A 58 kg battery stands on a truck's steel deck and must stay put in a collision, yet lift out for replacement. Two identical parts hold it: one at the foot of its front, one at the top of its back.

- Front place: the deck and the battery's front face meet at a right-angled corner.
- Rear place: the battery's top and a steel bulkhead form the same corner, with a 6 mm gap behind the battery.
- In both places each face has two M8 threads, 100 mm apart and 27 mm from the corner. Screws are M8 × 14.
- The chassis is welded, so its threads may lie 1 mm out.
- A lifting eye stands 53 mm from the bulkhead.
- Load: 3 g in any level direction, 1.7 kN, shared by both parts.
- Indoors. 600 a year.

Both corners have the same hole pattern, so one equal-legged angle fits either. It is cut by laser from 4 mm S235 and folded once, then zinc plated. Rolled angle bar would need sawing and separate drilling.

The legs are 44 mm long. That passes the screws by 17 mm and keeps 9 mm from the lifting eye. The part is 136 mm wide, 18 mm beyond each screw. The fold's outer radius of 8 mm keeps it clear of a rough corner.

Holes of 10.5 mm give the M8 screws 1.25 mm of float all round, enough for the welded chassis.

In a collision each angle takes half of 1.7 kN. At the fold, 850 N × 27 mm = 23 N·m over 363 mm³ gives 63 MPa. Mild steel is ample, and it folds cleanly at this radius.

The model, in FreeCAD:

```python
"""Battery angle."""

import math
import FreeCAD as App
import Part
from FreeCAD import Vector

SIDES = (-1, 1)
ANGLE_LEG = 44
ANGLE_T = 4
ANGLE_SCREWS = (100, 27)
DOWN = Vector(0, 0, -1)
REAR = Vector(0, 1, 0)


def drill(shape, places, d, depth):
    """Holes that run from each place (point, way) against its way."""
    return shape.cut([Part.makeCylinder(d / 2, depth, point, -way) for point, way in places])


def folded(x, t, leg, radius):
    """The section of bent sheet at x: two legs of thickness t, with radius outside the bend."""
    def bend(r):
        """The start, middle and end of the bend's arc of radius r."""
        m = r * math.sqrt(0.5)
        return (Vector(x, -radius, radius - r),
                Vector(x, -radius + m, radius - m),
                Vector(x, -radius + r, radius))

    outer, inner = bend(radius), bend(radius - t)
    low, low_in = Vector(x, -leg, 0), Vector(x, -leg, t)
    top, top_in = Vector(x, 0, leg), Vector(x, -t, leg)
    edges = [
        Part.LineSegment(low, outer[0]).toShape(),
        Part.Arc(*outer).toShape(),
        Part.LineSegment(outer[2], top).toShape(),
        Part.LineSegment(top, top_in).toShape(),
        Part.LineSegment(top_in, inner[2]).toShape(),
        Part.Arc(*reversed(inner)).toShape(),
        Part.LineSegment(inner[0], low_in).toShape(),
        Part.LineSegment(low_in, low).toShape(),
    ]
    return Part.Face(Part.Wire(edges))


half = ANGLE_SCREWS[0] / 2
angle = folded(-half - 18, ANGLE_T, ANGLE_LEG, 2 * ANGLE_T).extrude(Vector(2 * (half + 18), 0, 0))
angle = drill(angle, [p for s in SIDES for p in ((Vector(s * half, -ANGLE_SCREWS[1], 0), DOWN), (Vector(s * half, 0, ANGLE_SCREWS[1]), REAR))], 10.5, ANGLE_T)

result = angle
Part.show(result)
```
